A sprung lever must be propped from below while the machine runs, and freed with one push to the left. Design the prop.

Datum: the axis of its pivot, an 8 mm shoulder screw that points to the rear. Its shoulder gives 12 mm between a fixed post in front and the screw's head.
- The lever's tail is 10 mm wide, from 2 mm left to 8 mm right of the axis. Its flat underside is 41 mm up.
- The spring pushes the tail down with 113 N. A hand leaning on the lever raises this to about 480 N.

The prop has to swing back under the tail by itself when the tail is raised, and must not shake out under load. There is free space to the right. It sticks out and will get knocked. One per machine, 3,000 machines a year.

No spring is needed if weight closes the latch. A flat paddle, 5 mm thick, reaches about 94 mm to the right of the pivot, and its weight swings the catch to the right, under the tail.

The catch is 41 mm up and runs to 7.5 mm right of the axis. The tail therefore bears mostly to the right of the pivot and pushes the latch further shut. An upright arm, 8 mm thick at its foot and about 5 mm at its top, stops against the tail's left side and rises to 68.5 mm as the finger piece. At 480 N the arm sees about 60 MPa.

Ductile iron suits the thin paddle, which grey iron would risk snapping when knocked. The latch is sand cast flat, with draft both ways from its middle plane, fed through the eye and enamelled. Only the eye is machined: 11.6 mm thick, for 0.4 mm of side play, with an 8.1 mm bore.

The model, in CadQuery:

```python
"""Latch."""

import cadquery as cq

DRAFT = 1.5
STOCK = 2
SIDE_PLAY = 0.2
LOWER_Z, CENTRES = 84, 30
UPPER_Z = LOWER_Z + CENTRES
PIVOT_UP = 27
LATCH_X = -3
LATCH_Z = 117
LATCH_PIN_LENGTH = 12
EYE_BORE = 8.1
LATCH_THICK = LATCH_PIN_LENGTH - 2 * SIDE_PLAY
PIVOT_Z = UPPER_Z + PIVOT_UP
LEVER_THICK = 10
TAIL_Z = 17
LATCH_FACE, CATCH_Z = -LEVER_THICK / 2 - LATCH_X, PIVOT_Z + TAIL_Z - LATCH_Z
CATCH = [(LATCH_FACE - 2, 16), (7.5, CATCH_Z - 3, 2), (7.5, CATCH_Z, 1), (LATCH_FACE - 2, CATCH_Z)]  # with a ramp beneath
LATCH_ARM = [(LATCH_FACE - 8, 0), (LATCH_FACE, 0), (LATCH_FACE, 72), (LATCH_FACE - 5, 72)]
LATCH_ARM_SIDE = [(4, 0), (4, 34, 5), (7, 40, 5), (7, 68.5, 6.5)]
LATCH_PADDLE = [(0, -7), (30, -2, 40), (56, 1, 40), (88, -11, 12), (96, 8, 12), (80, 22.5, 24), (54, 20, 50), (22, 6, 40), (0, 6)]


def both_sides(half):
    return [*half, *[(-c[0], *c[1:]) for c in half[::-1] if c[0]]]


def outline(corners):
    points = [c[:2] for c in corners]
    sketch = cq.Sketch().polygon([*points, points[0]])
    for x, y, radius in [c for c in corners if len(c) > 2]:
        sketch = sketch.reset().vertices(cq.selectors.NearestToPointSelector((x, y, 0))).fillet(radius)
    return sketch.reset()


def half_slab(thick, corners):
    """The upper half of a slab with that outline on its parting plane, drafted."""
    return cq.Workplane("XY").placeSketch(outline(corners)).extrude(thick / 2, taper=DRAFT)


def latch_arm():
    """The arm, cut to a second outline seen from the side, with rounded edges."""
    side = cq.Workplane("ZY").placeSketch(outline(both_sides(LATCH_ARM_SIDE))).extrude(150, both=True)
    # all edges above the parting, but for the smooth ones that run across the sides
    return (
        half_slab(16, LATCH_ARM)
        .intersect(side)
        .edges()
        .filter(lambda e: e.Center().z > 0.01 and (e.Center().y < 1 or abs(e.tangentAt(0.5).x) < 0.5))
        .fillet(1.2)
        .mirror("XY", union=True)
    )


def eye(radius, half):
    """A cast pivot eye, with stock on both faces."""
    return (
        cq.Workplane("XZ")
        .polyline([(0, -half - STOCK), (radius - 0.3, -half - STOCK), (radius, 0), (radius - 0.3, half + STOCK), (0, half + STOCK)])
        .close()
        .revolve(360, (0, 0), (0, 1))
    )


def latch_casting():
    """Parted in XY, with Y up."""
    catch = half_slab(7, CATCH).mirror("XY", union=True)
    paddle = half_slab(5, LATCH_PADDLE).faces(">Z").edges().fillet(1.2).mirror("XY", union=True)
    return latch_arm().union(catch).union(paddle).union(eye(10, LATCH_THICK / 2))


latch = latch_casting()
for z0, z1 in ((LATCH_THICK / 2, 10), (-10, -LATCH_THICK / 2)):
    latch = latch.cut(cq.Workplane("XY", origin=(0, 0, z0)).rect(24, 24).extrude(z1 - z0))
latch = latch.cut(cq.Workplane("XY").circle(EYE_BORE / 2).extrude(10, both=True))

result = latch
```
